- Purpose: swivel pin of the front caster on a floor robot.
- Heights are above the floor, on the swivel axis.
- Below: an acetal fork with a 3.92 mm hole from 19 to 26 mm. The pin must turn with the fork.
- Above: an ABS boss with a 4.25 mm hole from 27.5 to 41 mm, in which the pin turns freely. The boss's lower face takes the thrust.
- A standard DIN 6799 clip, size 3.2 and 0.6 mm thick, keeps the caster in on top of the boss.
- Free room above the boss up to 50 mm.
- Worst load: 25 N upward, 6 mm behind the axis, together with 12 N rearward at 9 mm height.
- Dust and damp; 100,000 a year.

At 27.5 mm height the two loads add up to 25 × 6 + 12 × 18.5 = 372 N mm. A 4 mm pin then sees 32 × 372/(π × 4³) = 59 MPa, which is easy for mild steel.

The pin is cold headed, because a collar in the middle of a short pin is what heading makes fast and without chips. Heading can't form the clip's groove: that is turned in afterwards, before plating. Nickel plating keeps off rust.

The collar is 7 mm across and fills the gap between fork and boss, so the floor's push goes into the boss's face and not into the press fit. Below it the pin is pressed into the fork with 0.08 mm of interference. The clip's groove is 0.65 mm wide and starts at 41.15 mm, which leaves the caster about 0.25 mm of end play. Both ends are bevelled for assembly.

CAD program (CadQuery, mm):

```python
"""Caster stem."""

import cadquery as cq

FORK_TOP = 26
STEM_D = 4
STEM_Z = (19.5, 43.5)
DOME_Z = 27.5
GROOVE_D = 3.2
GROOVE_Z = (41.15, 41.8)


def stem_profile():
    (low, high), r = STEM_Z, STEM_D / 2
    return [(0, low), (r - 0.3, low), (r, low + 0.5), (r, FORK_TOP), (3.5, FORK_TOP), (3.5, DOME_Z - 0.05), (r, DOME_Z - 0.05), (r, high - 0.4), (r - 0.4, high), (0, high)]


stem = cq.Workplane("XZ").polyline(stem_profile()).close().revolve(360, (0, 0), (0, 1))

# for a DIN 6799 clip
groove = (
    cq.Workplane("XY")
    .workplane(offset=GROOVE_Z[0])
    .circle(STEM_D)
    .circle(GROOVE_D / 2)
    .extrude(GROOVE_Z[1] - GROOVE_Z[0])
)

result = stem.cut(groove)
```
